On the output of a gearmotor we need a small gear that swings a parcel tray through 70 degrees by way of a toothed steel sector. The sector belongs to a 72-tooth wheel of module 1.5 with 20 degree teeth, 9.5 mm wide, 67.5 mm from the gearmotor's axis, and it may need 20 Nm. The output shaft is 10 mm with a 3 x 3 x 10 mm round-ended key, and its shoulder lies 1.5 mm beyond one face of the sector; a 16 mm washer holds the gear on from the other side. The pair runs open with grease between -20 and 55 °C, and 2,500 robots a year use one each.

The centre distance leaves 18 teeth, just above the 17 at which a 20 degree tooth starts to be undercut. The torque here is 20 / 4 = 5 Nm, and the tooth force 370 N. On the sector's 9.5 mm that makes about 84 MPa at the root.

Strength is not the issue, then; wear in an open, greased mesh is. I take 16MnCr5, hobbed and case hardened, with the bore ground afterwards. The gear is 12 mm wide, 1.5 mm beyond the sector on the shoulder's side and 1 mm on the other, so small errors along the shaft never narrow the contact.

The keyway runs right through, so it can be broached. It leaves 5 mm of steel under the tooth roots. The key's straight 7 mm carries 1,000 N at about 119 MPa. A 0.4 mm lead at both ends of the bore helps the gear onto its shaft. The teeth are thinned by 0.08 mm for backlash.

The part in build123d (millimetres):

```python
"""Pinion."""

import math
from build123d import *

MODULE = 1.5
PINION_TEETH = 18
BACKLASH = 0.08
PINION_W = 12
PINION_BORE = 10
PINION_LEAD = 0.4
KEY_DEPTH = {3: (1.8, 1.4), 4: (2.5, 1.8)}  # DIN 6885: in the shaft, in the hub


def polar(r, angle):
    return r * math.cos(math.radians(angle)), r * math.sin(math.radians(angle))


def turned(outline):
    """A body turned about z from its half outline (r, z)."""
    with BuildPart(mode=Mode.PRIVATE) as body:
        with BuildSketch(Plane.XZ):
            Polygon(*outline, align=None)
        revolve(axis=Axis.Z)
    return body.part


def ring(bore, d, z0, z1, edge=0.0):
    """The half outline of a ring with its edges broken."""
    a, b = bore / 2, d / 2
    if not edge:
        return [(a, z0), (b, z0), (b, z1), (a, z1)]
    return [(a, z0 + edge), (a + edge, z0), (b - edge, z0), (b, z0 + edge), (b, z1 - edge), (b - edge, z1), (a + edge, z1), (a, z1 - edge)]


def keyway(bore, key):
    """A hub's keyway, right through."""
    return Solid.make_box(bore / 2 + KEY_DEPTH[key][1], key, 100, Plane((0, -key / 2, -50)))


def spur_teeth(teeth, first, last):
    """The edges of involute teeth at 20 degrees, from the gap before the first to the gap after the last; tooth 0 lies on +x."""
    pitch = MODULE * teeth / 2
    base, tip, root = pitch * math.cos(math.radians(20)), pitch + MODULE, pitch - 1.25 * MODULE
    involute = lambda r: math.sqrt(max((r / base) ** 2 - 1, 0)) - math.acos(min(base / r, 1))
    half = lambda r: math.degrees((math.pi * MODULE / 2 - BACKLASH) / (2 * pitch) + involute(pitch) - involute(r))
    low, step, edges = root + 0.3 * MODULE, 360 / teeth, []
    radii = [low + (tip - low) * f for f in (0, 0.2, 0.4, 0.6, 0.8, 1)]
    foot = half(low) + math.degrees(0.3 * MODULE / root)
    for k in range(first, last + 1):
        for side in (-1, 1):
            at = lambda r, angle: Vector(*polar(r, k * step + side * angle))
            edges += [Edge.make_line(at(root, step / 2), at(root, foot)), Edge.make_tangent_arc(at(root, foot), at(root, foot) - at(root, step / 2), at(low, half(low))),
                      Edge.make_spline([at(r, half(r)) for r in radii])]
        edges.append(Edge.make_three_point_arc(*(polar(tip, k * step + a) for a in (-half(tip), 0, half(tip)))))
    return edges


with BuildPart() as gear:
    with BuildSketch():
        make_face(spur_teeth(PINION_TEETH, 0, PINION_TEETH - 1))
    extrude(amount=PINION_W, dir=(0, 0, 1))
    add(turned(ring(PINION_BORE, 2 * PINION_TEETH * MODULE, 0, PINION_W, PINION_LEAD)), mode=Mode.INTERSECT)
    add(keyway(PINION_BORE, 3), mode=Mode.SUBTRACT)

result = gear.part
```
